- Carries the thumb of a robotic hand, fixed in opposition to the fingers.
- Datum: middle of the palm's base, x to the thumb side, y to the back, z to the fingers.
- Thumb's base pivot at (63, −22, 47). The thumb points along (0.64, −0.62, 0.46), its pin along (0.05, −0.57, −0.82).
- The thumb's block seats 10 mm below the pivot. Its tenon is 14 by 9.8 and 8.2 long, with an M2.5 thread from the back, 14.4 below the pivot. The pin's heads are 9 mm across.
- The palm offers a recess in its front corner, floor at y −5.3, from x 24 to the palm's side at x 41.5 and z 20 to 40–50, with screw holes from behind at x 31.8, z 24 and 37. The palm's face is at y −16.
- A 0.6 mm tendon runs from the block to (24, −10.1, 30), bending no tighter than 2.5 mm.
- Load: a 20 N knock 57.5 mm beyond the pivot.
- 20 a year.

The thumb leaves the palm at a compound angle with a tendon inside, which suits a single resin print better than anything cut from stock. It stands on the foot's lower end in the printer, as the arm reaches 9.5 mm behind the foot's back face.

From pad to foot the knock has an arm of some 90 mm, about 1.8 N m. Two M2.5 screws 13 mm apart should not hold that alone, so the foot is 11.1 mm thick and fills the palm's recess, whose walls help against turning. A web widens the arm into the foot across the palm's corner. The screws pull on nuts that slide in from the foot's inner edge and are bonded there.

The arm ends in a mortise for the thumb's tenon, with 0.15 mm of play at the sides. On the lower side it runs on past the seat as a rail, notched to a 5 mm radius to clear the pin's head. The tendon's tunnel is 1.6 mm, belled to a 2.5 mm radius at both ends.

The model, in CadQuery:

```python
"""Thumb bracket."""

import math
import cadquery as cq

FIT = 0.15
LINK_W = 16
POST_HEAD = 9
TUNNEL_D = 1.6
LIP_R = 2.5
BELL_ANGLE = 50
SEAT_Z = -10
TENON_Z = -18.2
TENON_W = 14
TENON_Y = (-4.4, 5.4)
BLOCK_SCREW_Z = -14.4
GUIDE = (0, -6.9, SEAT_Z - 0.6)  # where the tendon leaves the knuckle's seat
PALM_W = 83
PALM_FRONT = -16
THUMB_AT, THUMB_FORWARD, THUMB_RISE, THUMB_ROLL = (63, -22, 47), 44, 27.5, 22
BRACKET_X, BRACKET_Y, BRACKET_HEAD, BRACKET_ROOT, BRACKET_BEVELS = (-10, 12), (-10.4, 9.4), -21.5, -36, ((6, 7), (2.4, 7))
FOOT_X, FOOT_Z, FOOT_BACK = 24, (20, 40.5, 50), -5.3
BRACKET_SCREW_X = 31.8
BRACKET_SCREW_Z = (24, 37)
BRACKET_NUT = 3.5
MICRO = dict(up=6.8, collar_h=4, spline_h=3)
EAR_Y = 2.9
SPOOL_T = 3.8
SPOOL_WEB = 1.1
PAN_HEADS = {2: (4, 1.6), 2.5: (5, 2.1), 3: (5.6, 2.4)}  # ISO 7045
NUTS = {2.5: (5, 2), 3: (5.5, 2.4)}  # ISO 4032
LEAD_IN = 0.3


def spot(place, *point):
    return cq.Vector(*(place * cq.Location(cq.Vector(*point))).toTuple()[0])


def thumb_frame():
    a, e = math.radians(THUMB_FORWARD), math.radians(THUMB_RISE)
    plane = cq.Plane(
        origin=THUMB_AT,
        xDir=(math.sin(e) * math.cos(a), -math.sin(e) * math.sin(a), -math.cos(e)),
        normal=(math.cos(e) * math.cos(a), -math.cos(e) * math.sin(a), math.sin(e)),
    )
    return cq.Location(plane) * cq.Location(cq.Vector(0, 0, 0), cq.Vector(0, 0, 1), -THUMB_ROLL)


THUMB = thumb_frame()
SPOOL_Z = MICRO["up"] + MICRO["collar_h"] + MICRO["spline_h"] + SPOOL_WEB - SPOOL_T
TENDON_Y = EAR_Y - SPOOL_Z - SPOOL_T / 2
THUMB_GUIDE = cq.Vector(FOOT_X, TENDON_Y, 30)  # where the tendon leaves the palm's room
GRIP = 3.6


def slab(x, y, z):
    return (
        cq.Workplane("XY")
        .box(abs(x[1] - x[0]), abs(y[1] - y[0]), abs(z[1] - z[0]))
        .translate((sum(x) / 2, sum(y) / 2, sum(z) / 2))
    )


def both(size):
    return (-size / 2, size / 2)


def tunnel(a, b):
    """A tendon's way from a to b, with a bell at each end."""
    length, turn = (b - a).Length, math.radians(BELL_ANGLE)
    bore, rim, depth = TUNNEL_D / 2, TUNNEL_D / 2 + LIP_R * (1 - math.cos(turn)), LIP_R * math.sin(turn)
    mid_r = bore + LIP_R * (1 - math.cos(turn / 2))
    mid_z = depth - LIP_R * math.sin(turn / 2)
    way = (
        cq.Workplane("XZ")
        .moveTo(0, -2)
        .lineTo(rim, -2)
        .lineTo(rim, 0)
        .threePointArc((mid_r, mid_z), (bore, depth))
        .lineTo(bore, length - depth)
        .threePointArc((mid_r, length - mid_z), (rim, length))
        .lineTo(rim, length + 2)
        .lineTo(0, length + 2)
        .close()
        .revolve(360, (0, 0, 0), (0, 1, 0))
    )
    return way.val().moved(cq.Location(cq.Plane(origin=a, normal=b - a)))


def nut_slot(x, z, thread, depth, aside):
    """The nut slides in from aside until it stops on the screw's axis, and is bonded there; the wall beyond takes the push of the screw."""
    flats, length, d = NUTS[thread][0] + 0.2, NUTS[thread][1] + 0.3, thread + 0.4
    pocket = cq.Workplane("XZ", origin=(x, FOOT_BACK - depth, z))
    screw = cq.Workplane("XZ", origin=(x, FOOT_BACK + 0.1, z)).circle(d / 2).extrude(depth + length + 1.6)
    # The lead-in of the hole
    mouth = cq.Solid.makeCone(
        d / 2 + LEAD_IN + 0.1, d / 2, LEAD_IN + 0.1,
        cq.Vector(x, FOOT_BACK + 0.1, z), cq.Vector(0, -1, 0),
    )
    return (
        pocket.polygon(6, flats / math.cos(math.pi / 6)).extrude(length)
        .union(pocket.center(-aside / 2, 0).rect(aside, flats).extrude(length, combine=False))
        .union(screw)
        .union(cq.Workplane(obj=mouth))
    )


def mortise(back, thread=2.5, play=0.4):
    """The seat of a knuckle block, with its screw from the back."""
    seat = TENON_Y[1]
    screw = (
        cq.Workplane("XZ", origin=(0, seat - 0.1, BLOCK_SCREW_Z))
        .circle((thread + play) / 2)
        .extrude(-(GRIP + 0.2))
    )
    head = (
        cq.Workplane("XZ", origin=(0, seat + GRIP, BLOCK_SCREW_Z))
        .circle((PAN_HEADS[thread][0] + play) / 2)
        .extrude(-back)
    )
    return (
        slab(both(TENON_W + 2 * FIT), (TENON_Y[0] - FIT, seat), (TENON_Z - 1.5, SEAT_Z + 1))
        .union(screw)
        .union(head)
    )


def thumb_foot():
    """The outline of the bracket's foot, seen from the front."""
    side = PALM_W / 2 + 0.4
    return [(FOOT_X, FOOT_Z[0]), (side, FOOT_Z[0]), (side, FOOT_Z[2]), (FOOT_X, FOOT_Z[1])]


(top, bottom), (front, back), face = BRACKET_X, BRACKET_Y, PALM_FRONT - 0.4
neck = [spot(THUMB, x, y, SEAT_Z - 1) for x, y in ((top + BRACKET_BEVELS[0][0], front + 0.4), (LINK_W / 2, front + 0.4), (LINK_W / 2, 0), (top + 0.2, front + BRACKET_BEVELS[0][1] + 0.2))]
root = [cq.Vector(FOOT_X, y, z) for y, z in ((face - 0.4, FOOT_Z[1]), (face - 0.4, FOOT_Z[0]), (FOOT_BACK, FOOT_Z[0]), (FOOT_BACK, FOOT_Z[1]))]

# the arm, with an ear before and behind the pin
arm = (
    cq.Workplane("YZ", origin=(top, 0, 0))
    .polyline([(front + 2, BRACKET_ROOT), (-2, BRACKET_ROOT), (back, BRACKET_HEAD), (back, -3), (back - 2.5, 0), (-7, 0), (front, SEAT_Z)])
    .close()
    .extrude(bottom - top)
    .cut(cq.Workplane("YZ", origin=(top - 1, 0, 0)).circle(POST_HEAD / 2 + 0.5).extrude(bottom - top + 2))
    .cut(slab(both(LINK_W + 0.6), both(30), (SEAT_Z, 5)))
    .cut(slab((top - 1, -LINK_W / 2), (-15, 0), (SEAT_Z, 5)))
)

# the step along the lower rail
step = (
    cq.Workplane("YZ", origin=(LINK_W / 2 + 0.3, 0, 0))
    .polyline([(front - 1, 2), (front - 1, BRACKET_ROOT), (front + 6, BRACKET_ROOT), (front + 2.4, SEAT_Z), (-7.2, 2)])
    .close()
    .extrude(10)
)

# its upper front and lower back edges are bevelled
(a, b), (c, d) = BRACKET_BEVELS
bevels = (
    cq.Workplane("XY")
    .polyline([(top, front + b), (top - 1, front - 1), (top + a, front)])
    .close()
    .polyline([(bottom, back - d), (bottom + 1, back + 1), (bottom - c, back)])
    .close()
    .extrude(1 - BRACKET_ROOT, both=True)
)
arm = arm.cut(step).cut(bevels)

# the web across the palm's corner
web = cq.Solid.makeLoft([cq.Wire.makePolygon(corners, close=True) for corners in (neck, root)])

foot = (
    cq.Workplane("XZ", origin=(0, FOOT_BACK, 0))
    .polyline(thumb_foot())
    .close()
    .extrude(FOOT_BACK - face)
)

bracket = (
    cq.Workplane(obj=arm.val().moved(THUMB))
    .union(cq.Workplane(obj=web))
    .cut(slab((0, PALM_W / 2 + 0.3), (face + 0.1, 20), (0, 80)))  # clear of the palm
    .union(foot)
    .cut(cq.Workplane(obj=mortise(6).val().moved(THUMB)))
    .cut(cq.Workplane(obj=tunnel(spot(THUMB, *GUIDE), THUMB_GUIDE)))
)
for z in BRACKET_SCREW_Z:
    bracket = bracket.cut(nut_slot(BRACKET_SCREW_X, z, 2.5, BRACKET_NUT, BRACKET_SCREW_X - FOOT_X + 1))

result = bracket
```
